- Encloses a gripper's drive and carries 6.5 N m of bending from the jaw base to the wrist cap.
- Datum: base joint z = 0, tool axis at the centre. The top is at z = 110.5.
- Base: 108 mm across, 66 over flats at x = ±33. M4 screws come from below at (±27, ±33), reaching 9.3 mm in; 3 mm dowels at (22, 39) and (-22, -39) stand 4.5 mm up. Its seal runs 1 to 3 mm outside a 54 × 62 mm opening with R11 corners.
- Drive: up to 60 mm along y and 44 along x; lowered over from above.
- Cap: 80 mm across; lugs 64.06 mm apart reach 14.9 mm down, with M4 screws at y = ±10.5, z = 103. Pilot 75.9 × 1.3 mm.
- Lid: 75.6 × 63.6 × 2.5 mm, on a 1 mm cord; M2.5 screws at (±28.2, ±19).
- Lamp at -y, z = 101. M12 cable gland at +y, z = 69.5.
- M4 accessory threads on both flats.
- Splashes. 500 a year.

At 500 a year a casting tool does not pay, so this is turned from 6061 hollow bar, milled on four sides and anodised. The turned body is 80 mm across and flares to 108 at the foot to meet the base.

The cavity is 54 × 62 mm and runs straight up from the joint, so the housing passes over the finished drive and a cutter reaches every wall. Above z = 96.5 it narrows to 45 mm. That leaves 9.5 mm beside the notches for the cap's M4 threads. These holes are blind, with 0.8 mm left at the bottom, so the room stays sealed.

Walls are 6 mm at the side panels, 4 mm at the front and rear scallops, and 3.4 mm at the cavity's corners. The gland has only 3.9 mm of scallop wall for its thread, so it must not be overtightened. Two pockets lighten the foot outside the seal.

The part in FreeCAD (millimetres):

```python
"""Housing."""

import math

import FreeCAD as App
import Part
from FreeCAD import Vector

PITCH = {2: 0.4, 2.5: 0.45, 3: 0.5, 4: 0.7, 5: 0.8, 12: 1.5}
SUNK_BELOW = 0.1
DRILL_POINT = 140
LEAD_IN, SEAM_EDGE = 0.4, 0.25
BASE_R = 54
BASE_W = 66
CORNER_R = 6
BASE_SCREWS = [(x, y) for x in (-27, 27) for y in (-33, 33)]
DOWELS, DOWEL_D, DOWEL_L, DOWEL_IN_BASE = [(22, 39), (-22, -39)], 3, 8, 3.5
DOWEL_SLIP_D = DOWEL_D + 0.05
BODY_R, HOUSING_H = 40, 110.5
FLARE_Z, FLARE_R = (11, 21.5), (7, 10)
RUN_OUT_Z, PANEL_RUN_R = 65, 60
SCALLOP_Y, SCALLOP_RUN_R, SCALLOP_EDGE_R = 35, 50, 2
DISH_Z, DISH_R, DISH_SLOPE = 27.5, 7, 29
SEAM_Y, SEAM_Z, SEAM_R, ARCH_Z = (36, 17), (7.5, 18.5), (3, 14), 70.5
SEAM_D, SEAM_DEPTH = 1, 0.4
SIDE_HOLE_Y, SIDE_HOLE_Z, SIDE_MOUTH_D = 10.5, 21.5, 4.8
SIDE_THREAD, SIDE_HOLE_H = 4.1, 5.2  # M4, blind and flat-bottomed
LUG_X, LUG_H, LUG_CHAMFER = 32, 15, 0.8
LUG_SCREW_Y = 10.5
LUG_THREAD, LUG_HOLE_H = 7.6, 8.7  # blind and flat-bottomed, to keep the drive's room shut
LIGHT_Z, LIGHT_D = 101, 4
LIGHT_HEAD, LIGHT_STEM_D, LIGHT_L = 3, 3, 9
GLAND_Z = 69.5
GLAND_M = 12
GLAND_THREAD = 6
GLAND_SEAT_D = 18
CAVITY, CAVITY_H, MOUTH = (54, 62, 11), 96.5, (45, 62, 12)  # straight from the base joint, and narrower between the lugs
FOOT_POCKET_W, FOOT_POCKET_Y, FOOT_POCKET_R, FOOT_POCKET_H, FOOT_POCKET_CORNER = 36, 36, 50.5, 9.5, 4.5
BASE_THREAD = 11
RECESS_R, RECESS_H, RIM_END_Y = 38, 4, 22.5
LID_SEAL = (MOUTH, 1, 1.5, 0.75)
GROOVE_OUT = 2
LID_THREAD = 6.5
LID_SCREWS = [(x, y) for x in (-28.2, 28.2) for y in (-19, 19)]
ORIGIN, X, Y, Z = Vector(0, 0, 0), Vector(1, 0, 0), Vector(0, 1, 0), Vector(0, 0, 1)


def on_circle(pcd, count, start):
    """Evenly spaced points on a pitch circle."""
    turns = [math.radians(start + 360 * k / count) for k in range(count)]
    return [(pcd / 2 * math.cos(a), pcd / 2 * math.sin(a)) for a in turns]


def facing_up(points, z):
    return [App.Placement(Vector(x, y, z), App.Rotation()) for x, y in points]


def facing_down(points, z):
    return [App.Placement(Vector(x, y, z), App.Rotation(Y, 180)) for x, y in points]


def facing_out(x, y, z):
    """Two places on each of the two flat sides."""
    return [
        App.Placement(ORIGIN, App.Rotation(Z, turn)) * App.Placement(Vector(x, side * y, z), App.Rotation(Y, 90))
        for turn in (0, 180)
        for side in (-1, 1)
    ]


def placed(shape, places):
    return [shape.transformed(place.toMatrix()) for place in places]


def turned_about(shape, *turns):
    """Copies of a shape, turned about the housing's axis."""
    return [shape.rotated(ORIGIN, Z, turn) for turn in turns]


def center_arc(x, z, radius, start, turn):
    """Start, middle and end of an arc in the XZ plane."""
    angles = [math.radians(start + turn * k / 2) for k in range(3)]
    return tuple(Vector(x + radius * math.cos(a), 0, z + radius * math.sin(a)) for a in angles)


def rounding(before, bend, after, radius):
    """Start, middle and end of the arc that rounds a bend."""
    back, on = (before - bend).normalize(), (after - bend).normalize()
    half = back.getAngle(on) / 2
    reach = radius / math.tan(half)
    middle = bend + (back + on).normalize() * (radius / math.sin(half) - radius)
    return bend + back * reach, middle, bend + on * reach


def tangent_arc(start, end, tangent):
    """Start, middle and end of an arc that leaves along a tangent, and its direction at the end."""
    chord = (end - start).normalize()
    lean = (tangent + chord).normalize()
    middle = start + lean * (start.distanceToPoint(end) / 2 / lean.dot(chord))
    return (start, middle, end), chord * (2 * chord.dot(tangent)) - tangent


def chain(*pieces):
    """A wire along points and three-point arcs, with lines between them."""
    edges, end = [], None
    for piece in pieces:
        points = piece if isinstance(piece, tuple) else (piece,)
        if end is not None and end.distanceToPoint(points[0]) > 1e-6:
            edges.append(Part.LineSegment(end, points[0]).toShape())
        if len(points) == 3:
            edges.append(Part.Arc(*points).toShape())
        end = points[-1]
    return Part.Wire(edges)


def turned(*points):
    """A solid of revolution from its radii and heights."""
    outline = [Vector(r, 0, z) for r, z in points]
    return Part.Face(Part.makePolygon(outline + outline[:1])).revolve(ORIGIN, Z, 360)


def drill_depth(size, thread):
    """Depth of the full diameter under a blind thread."""
    return thread + 2.5 * PITCH[size]


def drill_tip(d):
    return d / 2 / math.tan(math.radians(DRILL_POINT / 2))


def blind_hole(d, depth, pilot_d, pilot_depth):
    """A tapped or reamed hole over its drilled pilot, from z = 0 down."""
    return turned((0, 0), (0, -pilot_depth - drill_tip(pilot_d)), (pilot_d / 2, -pilot_depth), (pilot_d / 2, -depth), (d / 2, -depth), (d / 2, 0))


def tapped_hole(size, thread):
    return blind_hole(size, thread, size - PITCH[size], drill_depth(size, thread))


def dowel_hole(d, depth):
    return blind_hole(d, depth, DOWEL_D - 0.2, depth + 0.6)


def opening(sizes, out=0):
    """The housing's cavity or mouth, grown by so much."""
    length, width, radius = sizes
    x, y = length / 2 + out, width / 2 + out
    corners = [Vector(x, y, 0), Vector(-x, y, 0), Vector(-x, -y, 0), Vector(x, -y, 0)]
    arcs = [rounding(corners[k - 1], corners[k], corners[(k + 1) % 4], radius + out) for k in range(4)]
    return Part.Face(chain(*arcs, arcs[0][0]))


def seal_groove(seal):
    """From z = 0 down."""
    sizes, _, width, depth = seal
    outer = opening(sizes, GROOVE_OUT + width / 2).extrude(Vector(0, 0, -depth))
    inner = opening(sizes, GROOVE_OUT - width / 2).extrude(Vector(0, 0, -depth))
    return outer.cut(inner)


def make_body():
    """The turned body with its flared foot."""
    bends = [Vector(BASE_R, 0, FLARE_Z[0]), Vector(BODY_R, 0, FLARE_Z[1])]
    knee = rounding(Vector(BASE_R, 0, 0), bends[0], bends[1], FLARE_R[0])
    neck = rounding(bends[0], bends[1], Vector(BODY_R, 0, HOUSING_H), FLARE_R[1])
    foot_h, edge_z = neck[2].z, HOUSING_H - SEAM_EDGE
    foot = Part.Face(chain(ORIGIN, Vector(BASE_R, 0, 0), knee, neck, Vector(0, 0, foot_h), ORIGIN)).revolve(ORIGIN, Z, 360)
    # The cylinder's seam line lies between a side panel and a scallop, clear of their fillets
    column = Part.makeCylinder(BODY_R, edge_z - foot_h, Vector(0, 0, foot_h)).rotated(ORIGIN, Z, 48)
    top_edge = Part.makeCone(BODY_R, BODY_R - SEAM_EDGE, SEAM_EDGE, Vector(0, 0, edge_z))
    return foot.multiFuse([column, top_edge])


def panel_profile():
    """What is milled away for a side panel: a flat with a round run-out."""
    run_out = center_arc(BASE_W / 2 + PANEL_RUN_R, RUN_OUT_Z, PANEL_RUN_R, 180, -60)
    return Part.Face(chain(run_out, Vector(run_out[2].x, 0, -1), Vector(BASE_W / 2, 0, -1), run_out[0]))


def scallop_profile():
    """What is milled away for a scallop: a flat with a round run-out above and a dished slope below."""
    run_out = center_arc(SCALLOP_Y + SCALLOP_RUN_R, RUN_OUT_Z, SCALLOP_RUN_R, 180, -60)
    dish = center_arc(SCALLOP_Y + DISH_R, DISH_Z, DISH_R, 180, 90 - DISH_SLOPE)
    slope = math.radians(-DISH_SLOPE)
    slope_end = dish[2] + Vector(math.cos(slope), 0, math.sin(slope)) * (BASE_R - SCALLOP_Y)
    return Part.Face(chain(run_out, slope_end, dish[::-1], run_out[0]))


def seam_path():
    """Centre line of the groove that outlines a side panel."""
    lift = SEAM_D / 2 - SEAM_DEPTH
    x, (wide, narrow) = BASE_W / 2 + lift, SEAM_Y

    def on_run_out(y, z):
        return Vector(BASE_W / 2 + PANEL_RUN_R - math.sqrt((PANEL_RUN_R - lift) ** 2 - (z - RUN_OUT_Z) ** 2), y, z)

    start, top = Vector(x, wide, -1), Vector(x, narrow, RUN_OUT_Z - 0.5)
    bends = [Vector(x, wide, SEAM_Z[0]), Vector(x, narrow, SEAM_Z[1])]
    arc, tangent = tangent_arc(top, on_run_out(narrow, ARCH_Z), Z)
    side = [(start,), rounding(start, bends[0], bends[1], SEAM_R[0]), rounding(bends[0], bends[1], top, SEAM_R[1]), arc]
    other_side = [tuple(Vector(p.x, -p.y, p.z) for p in reversed(piece)) for piece in reversed(side)]
    arch = []
    for y, z in on_circle(2 * narrow, 14, 0)[1:8]:
        arc, tangent = tangent_arc(arc[2], on_run_out(y, ARCH_Z + z), tangent)
        arch.append(arc)
    return chain(*side, *arch, *other_side)


def foot_pocket():
    block = Part.makeBox(FOOT_POCKET_W, FOOT_POCKET_R, FOOT_POCKET_H, Vector(-FOOT_POCKET_W / 2, FOOT_POCKET_Y, 0))
    pocket = Part.makeCylinder(FOOT_POCKET_R, FOOT_POCKET_H).common(block)
    return pocket.makeFillet(FOOT_POCKET_CORNER, [e for e in pocket.Edges if e.BoundBox.ZLength > 1])


def creases(shape):
    """The sharp edges on the housing's side."""
    found = []
    faces = [(face, face.Edges) for face in shape.Faces]
    for edge in shape.Edges:
        middle = edge.valueAt((edge.FirstParameter + edge.LastParameter) / 2)
        if not 1 < middle.z < HOUSING_H - 1:
            continue
        sides = [face for face, edges in faces if any(edge.isSame(e) for e in edges)]
        normals = [face.normalAt(*face.Surface.parameter(middle)) for face in sides]
        if len(normals) == 2 and math.degrees(normals[0].getAngle(normals[1])) > 2:
            found.append(edge)
    return found


def bottom_face(shape):
    return min(shape.Faces, key=lambda face: face.CenterOfMass.z)


def make_housing():
    seam = seam_path()
    seam_start = seam.Edges[0].Vertexes[0].Point
    groove = seam.makePipeShell([Part.Wire(Part.Circle(seam_start, Z, SEAM_D / 2).toShape())], True, False)
    housing = make_body()
    # Side panels and scallops, blended into the body
    reach = BASE_R + 1
    for profile, turns, radius in ((panel_profile(), (0, 180), CORNER_R), (scallop_profile(), (90, 270), SCALLOP_EDGE_R)):
        milled = profile.translated(Vector(0, -reach, 0)).extrude(Vector(0, 2 * reach, 0))
        housing = housing.cut(turned_about(milled, *turns))
        housing = housing.makeFillet(radius, creases(housing))
    housing = housing.makeChamfer(SEAM_EDGE, bottom_face(housing).Edges)
    housing = housing.cut(turned_about(groove, 0, 180))
    # Notches for the cap's lugs
    floor = HOUSING_H - LUG_H
    outline = [(LUG_X, floor), (BASE_R, floor), (BASE_R, HOUSING_H), (LUG_X - LUG_CHAMFER, HOUSING_H), (LUG_X, HOUSING_H - LUG_CHAMFER), (LUG_X, floor)]
    notch = Part.Face(Part.makePolygon([Vector(x, -BODY_R, z) for x, z in outline])).extrude(Vector(0, 2 * BODY_R, 0))
    housing = housing.cut(turned_about(notch, 0, 180))
    # Room for the drive
    cavity = opening(CAVITY).extrude(Vector(0, 0, CAVITY_H))
    mouth = opening(MOUTH).translated(Vector(0, 0, CAVITY_H)).extrude(Vector(0, 0, HOUSING_H - CAVITY_H))
    housing = housing.cut(cavity.fuse(mouth).removeSplitter())
    bottom = bottom_face(housing)
    inner_wires = [wire for wire in bottom.Wires if not wire.isSame(bottom.OuterWire)]
    housing = housing.makeChamfer(LEAD_IN, inner_wires[0].Edges)
    # Recess for the lid and the cap's pilot
    recess_z = HOUSING_H - RECESS_H
    recess = turned((0, recess_z), (RECESS_R, recess_z), (RECESS_R, HOUSING_H - LEAD_IN), (RECESS_R + LEAD_IN, HOUSING_H), (0, HOUSING_H))
    rim_gap = Part.makeBox(2 * BODY_R, 2 * RIM_END_Y, RECESS_H, Vector(-BODY_R, -RIM_END_Y, recess_z))
    housing = housing.cut(recess.fuse(rim_gap).removeSplitter())
    housing = housing.cut(placed(tapped_hole(2.5, LID_THREAD), facing_up(LID_SCREWS, recess_z)))
    housing = housing.cut(seal_groove(LID_SEAL).translated(Vector(0, 0, recess_z)))
    # Base joint
    housing = housing.cut(turned_about(foot_pocket(), 0, 180))
    housing = housing.cut(placed(tapped_hole(4, BASE_THREAD), facing_down(BASE_SCREWS, 0)))
    housing = housing.cut(placed(dowel_hole(DOWEL_SLIP_D, DOWEL_L - DOWEL_IN_BASE + 0.5), facing_down(DOWELS, 0)))
    # Holes in the sides
    core_r, thread_r, mouth_r = (4 - PITCH[4]) / 2, 4 / 2, SIDE_MOUTH_D / 2
    side_hole = turned(
        (0, 0), (0, -SIDE_HOLE_H), (core_r, -SIDE_HOLE_H), (core_r, -SIDE_THREAD),
        (thread_r, -SIDE_THREAD), (thread_r, thread_r - mouth_r), (mouth_r, 0),
    )
    housing = housing.cut(placed(side_hole, facing_out(BASE_W / 2, SIDE_HOLE_Y, SIDE_HOLE_Z)))
    lug_hole = turned((0, 0), (0, -LUG_HOLE_H), (core_r, -LUG_HOLE_H), (core_r, -LUG_THREAD), (thread_r, -LUG_THREAD), (thread_r, 0))
    housing = housing.cut(placed(lug_hole, facing_out(LUG_X, LUG_SCREW_Y, HOUSING_H - LUG_H / 2)))
    housing = housing.cut(Part.makeCylinder(LIGHT_D / 2, LIGHT_HEAD + 1, Vector(0, -BODY_R - 1, LIGHT_Z), Y))
    housing = housing.cut(Part.makeCylinder(LIGHT_STEM_D / 2, LIGHT_L + 1, Vector(0, -BODY_R, LIGHT_Z), Y))
    housing = housing.cut(Part.makeCylinder(GLAND_SEAT_D / 2, BODY_R - SCALLOP_Y, Vector(0, SCALLOP_Y - SUNK_BELOW, GLAND_Z), Y))
    housing = housing.cut(Part.makeCylinder(GLAND_M / 2, GLAND_THREAD, Vector(0, SCALLOP_Y - GLAND_THREAD, GLAND_Z), Y))
    return housing.Solids[0]


result = make_housing()
Part.show(result)
```
